- Carrying handle and turret cap of a 2.2 kg window robot; 20,000 a year. A safety cord is tied round it.
- Datum: fan axis and glass. u runs along the case's diagonal, z away from the glass.
- Turret end: a flat seat at z = 83 in an 85.2 mm recess. It has three 3.4 mm holes at radius 34, at 60°, 180° and 300° from u.
- Far end: the deck at z = 47.5, and a 13 mm tower at u = 148 with its top at z = 79 and a 4.3 mm hole. The case's corner is at u = 166.
- The fan motor, 48 mm across, reaches z = 98 inside the turret.
- Fingers need 25 mm above a step at z = 62.
- A 2 mm cover will be bonded into the arm's underside. It also closes the post's inner face and the turret's wall under the arm. Two 2.2 mm thread-forming screws hold it at u = 88 and 122, where it meets the handle at z = 95.5.
- A touch board, 36 x 24 x 1 mm, centred at u = 59, senses through the top. It has two 2.2 mm holes at u = 74, 1 and 9 mm off the arm's middle, on the side of the turret's 60° hole. A 50 x 1 mm badge sits on the axis.
- Worst load: 900 N away from the glass at u = 90.
- Total height: under 120 mm.

The cord's 900 N governs. Taken as a beam between the turret at u = 42 and a post at u = 136, the arm sees 21 N m. I make cap, arm and post as one PC-ABS moulding with 3 mm walls, so no joint crosses the arm.

The arm is 13 mm deep, from z = 92 to 105. That leaves 30 mm for fingers and 4 mm over the motor. It tapers 4.5° a side toward the post. It is an open channel that the bonded cover turns into a box, stressed to about 30 MPa at the worst place.

Three bosses meet the turret's seat, each tied to the wall by a rib. The post hides an 8 mm boss, 23 mm long, because its single screw takes about 500 N. Two pegs place the touch board against the 3 mm top, and a 1 mm recess takes the badge.

Walls have 1° of draft and the hand opening leans at least 2°, so the mould opens straight along z without slides.

The model, in CadQuery:

```python
"""Handle."""

import math
import cadquery as cq

SIDE, HEIGHT, CORNER_R = 240, 105, 8
WALL = 3
DRAFT, FINE_DRAFT, SHUT_OFF = 1, 0.6, 3
SEAM_Z = 19.5
DECK_Z = 47.5
HANDLE_DRAFT = 1
HANDLE_CHAMFER = 2
TURRET_R = 42
TURRET_Z = 83
ARM_Z, ARM_ROOT_U, ARM_ROOT_W, ARM_TAPER = 92, 34, 48.5, 4.5
POST_U, POST_FILLET, WINDOW_LEAN = 136, 5, 2
BADGE_D, BADGE_T = 50, 1
CAP_SCREW_R = 34
TOWER_U = 148
TOWER_Z = 79
COVER_SCREWS_U, COVER_SEAT_Z = (88, 122), 95.5
KEY_BOARD_U = 59
KEY_PEGS = [(15, -1), (15, -9)]
KEY_PEG_D = 2
PILOT = 2.35
BOSS = 6.2
GRIP = 3  # the depth at which a drafted pilot hole has its size
SMALL_PILOT = 1.75
SMALL_BOSS = 4.8
BIG_PILOT = 3.2
BIG_BOSS = 8
LONG_SCREW_L = 25


def tan(angle):
    return math.tan(math.radians(angle))


def cos(angle):
    return math.cos(math.radians(angle))


def polar(r, angle):
    return r * cos(angle), r * cos(angle - 90)


def peg(d, root, tip, angle=FINE_DRAFT, at=((0, 0),)):
    """Round bosses or core pins, d across at their tip and wider toward their root."""
    length = abs(tip - root)
    cone = cq.Solid.makeCone(
        d / 2 + length * tan(angle), d / 2, length,
        cq.Vector(0, 0, root), cq.Vector(0, 0, math.copysign(1, tip - root)),
    )
    return cq.Workplane("XY").pushPoints(list(at)).eachpoint(lambda loc: cone.moved(loc))


def pilot(mouth, floor, d=PILOT, grip=GRIP, at=((0, 0),)):
    """The holes for thread-forming screws, with their lead-in."""
    way = math.copysign(1, floor - mouth)
    tip = d - 2 * (abs(floor - mouth) - grip) * tan(FINE_DRAFT)
    return peg(tip, mouth, floor, at=at).add(peg(d, mouth, mouth + way * 0.4, 45, at))


def rib(a, b, root, tip, t=1.6):
    """An upright rib from a to b, hanging from root down to tip."""
    run = (b[0] - a[0], b[1] - a[1])
    plane = cq.Plane(
        origin=((a[0] + b[0]) / 2, (a[1] + b[1]) / 2, root),
        xDir=(*run, 0),
        normal=(0, 0, -1),
    )
    return cq.Workplane(plane).rect(math.hypot(*run), t).extrude(root - tip, taper=FINE_DRAFT)


def handle_body(w, top):
    """Turret, arm and post from the deck up to top, w inside their skin."""
    def half(u):
        return ARM_ROOT_W / 2 - (u - ARM_ROOT_U) * tan(ARM_TAPER) - w

    deck = cq.Workplane("XY", origin=(0, 0, DECK_Z))
    arm = (
        deck.polyline([(0, -half(0)), (SIDE, -half(SIDE)), (SIDE, half(SIDE)), (0, half(0))])
        .close()
        .extrude(top - DECK_Z, taper=HANDLE_DRAFT)
    )
    turret_r = TURRET_R + (TURRET_Z - top) * tan(HANDLE_DRAFT) - w
    turret = peg(2 * turret_r, DECK_Z, top, HANDLE_DRAFT)
    inset = w + (DECK_Z - SEAM_Z) * tan(DRAFT)
    plan = (
        cq.Sketch()
        .rect(SIDE - 2 * inset, SIDE - 2 * inset, angle=45)
        .vertices()
        .fillet(CORNER_R - inset)
    )
    bounds = deck.placeSketch(plan).extrude(top - DECK_Z, taper=HANDLE_DRAFT)
    return arm.union(turret).intersect(bounds)


def hand_room():
    """All that lies under the turret and the arm: the room for the hand."""
    corner_u = POST_U - (ARM_Z - DECK_Z) * tan(WINDOW_LEAN)
    return (
        cq.Workplane("XZ")
        .polyline([
            (-SIDE, 0), (POST_U, 0), (POST_U, DECK_Z), (corner_u, ARM_Z), (ARM_ROOT_U, ARM_Z),
            (ARM_ROOT_U - (ARM_Z - TURRET_Z) * tan(SHUT_OFF), TURRET_Z), (-SIDE, TURRET_Z),
        ])
        .close()
        .extrude(SIDE / 2, both=True)
        .edges(cq.selectors.NearestToPointSelector((corner_u, 0, ARM_Z)))
        .fillet(POST_FILLET)
    )


def make_handle():
    ceiling = HEIGHT - WALL
    badge = cq.Workplane("XY", origin=(0, 0, HEIGHT - BADGE_T)).circle((BADGE_D + 0.4) / 2).extrude(BADGE_T)
    handle = (
        handle_body(0, HEIGHT)
        .faces(">Z").edges().chamfer(HANDLE_CHAMFER)
        .cut(handle_body(WALL, ceiling))
        .cut(hand_room())
        .cut(badge)
    )

    # Screw bosses, their ribs and the pegs of the key board
    angles = (60, 180, 300)
    cap_screws = [polar(CAP_SCREW_R, angle) for angle in angles]
    handle = handle.union(peg(BOSS, ceiling, TURRET_Z, at=cap_screws))
    for angle in angles:
        handle = handle.union(
            rib(polar(CAP_SCREW_R, angle), polar(TURRET_R - 1.5, angle), ceiling, TURRET_Z + 2)
        )
    handle = handle.cut(pilot(TURRET_Z, ceiling - 0.5, at=cap_screws))

    tower = [(TOWER_U, 0)]
    cover_screws = [(u, 0) for u in COVER_SCREWS_U]
    key_pegs = [(KEY_BOARD_U + u, -v) for u, v in KEY_PEGS]
    return (
        handle
        .union(peg(BIG_BOSS, ceiling, TOWER_Z, at=tower))
        .cut(pilot(TOWER_Z, ceiling, BIG_PILOT, LONG_SCREW_L / 2, at=tower))
        .union(rib((TOWER_U + BIG_BOSS / 2 - 1, 0), (TOWER_U + 16, 0), ceiling, TOWER_Z + 2))
        .union(rib(cover_screws[0], cover_screws[1], ceiling, ceiling - 4))
        .union(peg(SMALL_BOSS, ceiling, COVER_SEAT_Z, at=cover_screws))
        .cut(pilot(COVER_SEAT_Z, ceiling, SMALL_PILOT, at=cover_screws))
        .union(peg(KEY_PEG_D, ceiling, ceiling - 2, at=key_pegs))
    )


result = make_handle()
```
